- Underside of an underwater vehicle: users bolt tools to it, and a sonar stands on it.
- Datum: x from the centre plane, y aft from the middle, z from the ground on which the skids stand.
- Frames: two feet at z 12, y ±75, each with M5 nuts at x ±38.
- Tools: six M6 threads at x ±25, y −50, 0 and 50, fitted from below; a tool pulls down 100 N.
- Sonar: 63 × 64 × 40 mm, on top at y −125; four M4 threads in its base on a 44 mm square; 0.44 kg.
- Batteries: two 58 mm tubes at x ±72, their undersides at z 20.
- Thruster jets go down at x ±136, y ±128, 39 mm in radius: stay out of them.
- Skids' inner faces at x ±108.
- It must drain when lifted out.
- Sea water, rough decks.
- 50 a year.

The plate has only 12 mm between ground and frames. I use 8 mm HDPE, which leaves 4 mm below it. HDPE slides over rough decks, doesn't corrode and floats.

It is 190 mm wide, so its edge at x 95 stops 2 mm short of the jets, and 316 mm long, to reach under the sonar. A 100 N tool at mid-span bends it over 150 mm. The section there, less slots and holes, is 142 mm wide: 100 × 150/4/1515 = 2.5 MPa, with a sag near 1.3 mm.

Plastic threads would wear with each change of tool. So 8 mm holes take steel tee nuts, whose flanges lie on top and are pulled into the plate by the load. Screws for frames and sonar are countersunk from below, where nothing may stick out. Six slots, 36 × 16 mm, drain the space under the batteries.

CAD program (CadQuery, mm):

```python
"""Belly plate. z = 0 is its underside, 4 mm above the ground; x and y are the brief's."""

import cadquery as cq

MAIN_Y = 75
BELLY_SCREW_X = 38
BELLY_T = 8
BELLY_SIZE = (190, 316)
BATTERY_X = 72
SONAR_Y = -125
SONAR_SCREWS = (44, 44)
CLEAR = {2: 2.4, 2.5: 2.8, 3: 3.4, 4: 4.5, 5: 5.5, 6: 6.6}
TEE_NUT = {4: (5.5, 7, 15, 1), 6: (8, 7.5, 19, 1.5)}  # barrel and its length, flange and its thickness


def corners(x, y, centre=(0, 0)):
    return [(centre[0] + a * x, centre[1] + b * y) for a, b in ((1, 1), (1, -1), (-1, -1), (-1, 1))]


def countersunk(body, points, d):
    """Clearance holes for ISO 10642 screws."""
    underside = cq.Workplane(cq.Plane(origin=(0, 0, 0), xDir=(-1, 0, 0), normal=(0, 0, -1)))
    return body.copyWorkplane(underside).pushPoints(points).cskHole(CLEAR[d], 2 * 1.12 * d, 90)


BELLY_SCREWS = corners(BELLY_SCREW_X, MAIN_Y)
SONAR_MOUNTS = corners(SONAR_SCREWS[0] / 2, SONAR_SCREWS[1] / 2, (0, SONAR_Y))
PAYLOAD_HOLES = corners(25, 50) + [(25, 0), (-25, 0)]  # M6 on a 50 mm grid


plate = (
    cq.Workplane("XY")
    .rect(*BELLY_SIZE)
    .extrude(BELLY_T)
    .edges("|Z")
    .fillet(24)
    .faces(">Z")
    .workplane(origin=(0, 0, 0))
    .rarray(2 * BATTERY_X, 50, 2, 3)
    .slot2D(36, 16, 90)  # drains
    .cutThruAll()
    .faces(">Z")
    .workplane(origin=(0, 0, 0))
    .pushPoints(PAYLOAD_HOLES)
    .hole(TEE_NUT[6][0])
)
plate = countersunk(plate, BELLY_SCREWS, 5)
plate = countersunk(plate, SONAR_MOUNTS, 4)

result = plate
```
